One axial pump rotor drives the water through a pool robot: 90 L/min against 4 kPa at 3,600 rpm, upward, turning anticlockwise seen from above. Take the foot of the drive hub as height zero. The hub is a stainless hexagon, 9 mm across flats and 10.5 mm long, with an M3 thread in its top. The throat round the rotor is 52 mm in diameter up to 14.2 mm, where a fixed bridge crosses it; near the throat's wall, beyond 23.6 mm radius, the bridge's keys hang down to 12.7 mm. It has a recess for a screw head on the axis. The motor can give 0.045 N·m steadily and 0.095 N·m when hair jams the rotor. The rotor must come off upward for cleaning. 50,000 a year, in chlorinated water with grit below 0.15 mm.

Three blades of 50 mm diameter leave 1 mm to the throat. With 24 mm pitch they would move 24 mm × 60 /s × 1,796 mm² = 155 L/min without slip; the 90 asked for is 58% of that, which leaves room for back pressure. I expect 0.034 N·m, still to be tested.

Each blade spans 55°, so seen along the axis the three never overlap. The mould can then open straight, with its parting line climbing along each blade, and needs no slides. The hub has to allow that too. If it widened all the way down to its foot, it would be undercut under the blades by up to 9.2 mm × tan 0.6° = 0.1 mm a side and would scrape in the lower half. So it is 14.6 mm in diameter from 5.5 to 10.2 mm height, where the parting line climbs, and narrows by 0.6° from there toward both ends. Glass-filled polypropylene keeps the blades stiff and takes up hardly any water. Measured along the axis, they are 1.8 mm thick in the middle and 0.9 mm at the edges.

A hexagon socket carries the torque, so a jam does not load the screw. It tapers for the mould, with 0.3 mm of clearance at the foot and 0.1 mm at the top. The water's reaction, 4 kPa × 1,796 mm² = 7 N, presses the rotor down onto the hub; one M3 screw merely keeps it there.

The part in FreeCAD (millimetres):

```python
"""Impeller. Origin at the foot of its hub. At 3600 rpm it is to move 90 L/min against 4 kPa, with an expected 0.034 N m."""

import math
import FreeCAD as App
import Part
from FreeCAD import Vector

RIB_DRAFT = 0.6
SCREW_HOLE = 3.2
HUB_L = 10.5
HUB_AF = 9
HUB_LOW, HUB_HIGH = 5.5, 10.2  # the mould's parting line climbs between these heights
IMPELLER_R, BLADES, BLADE_SPAN, BLADE_PITCH, BLADE_T, BLADE_Z = 25, 3, 55, 24, 1.8, 6


def tan(degrees):
    return math.tan(math.radians(degrees))


def polar(radius, degrees):
    return radius * math.cos(math.radians(degrees)), radius * math.sin(math.radians(degrees))


def blade(heights, inside=6, outside=IMPELLER_R):
    """The room between two heights over a blade's helical middle surface, given at five places from edge to edge; origin at the impeller's foot."""
    sections = []
    for k, (below, above) in enumerate(heights):
        a = BLADE_SPAN * k / 4
        z = BLADE_Z + a * BLADE_PITCH / 360
        corners = [(inside, below), (outside, below), (outside, above), (inside, above), (inside, below)]
        wire = Part.makePolygon([Vector(x, 0, z + h) for x, h in corners])
        sections.append(wire.rotated(Vector(0, 0, 0), Vector(0, 0, 1), -a))
    return Part.makeLoft(sections, True, False, False, 8)


def hexagon(across, z):
    return Part.makePolygon([Vector(*polar(across / math.sqrt(3), 60 * (k % 6)), z) for k in range(7)])


# the hub narrows toward both ends, so that it is undercut in neither half of the mould
hub_r = 14.6 / 2
top = HUB_L + 2
low = Part.makeCone(hub_r - HUB_LOW * tan(RIB_DRAFT), hub_r, HUB_LOW)
middle = Part.makeCylinder(hub_r, HUB_HIGH - HUB_LOW, Vector(0, 0, HUB_LOW))
high = Part.makeCone(hub_r, hub_r - (top - HUB_HIGH) * tan(RIB_DRAFT), top - HUB_HIGH, Vector(0, 0, HUB_HIGH))
part = low.multiFuse([middle, high]).removeSplitter()

first = blade([(-share * BLADE_T / 2, share * BLADE_T / 2) for share in (0.5, 0.9, 1, 0.9, 0.5)])
blades = [first.rotated(Vector(0, 0, 0), Vector(0, 0, 1), 360 / BLADES * k) for k in range(BLADES)]
part = part.multiFuse(blades).removeSplitter()

across = HUB_AF + 0.3
socket = Part.makeLoft([hexagon(across, 0), hexagon(across - 2 * HUB_L * tan(0.55), HUB_L)], True, True)
part = part.cut(socket)
part = part.cut(Part.makeCylinder(SCREW_HOLE / 2, 4, Vector(0, 0, HUB_L - 1)))

result = part.removeSplitter()
Part.show(result)
```
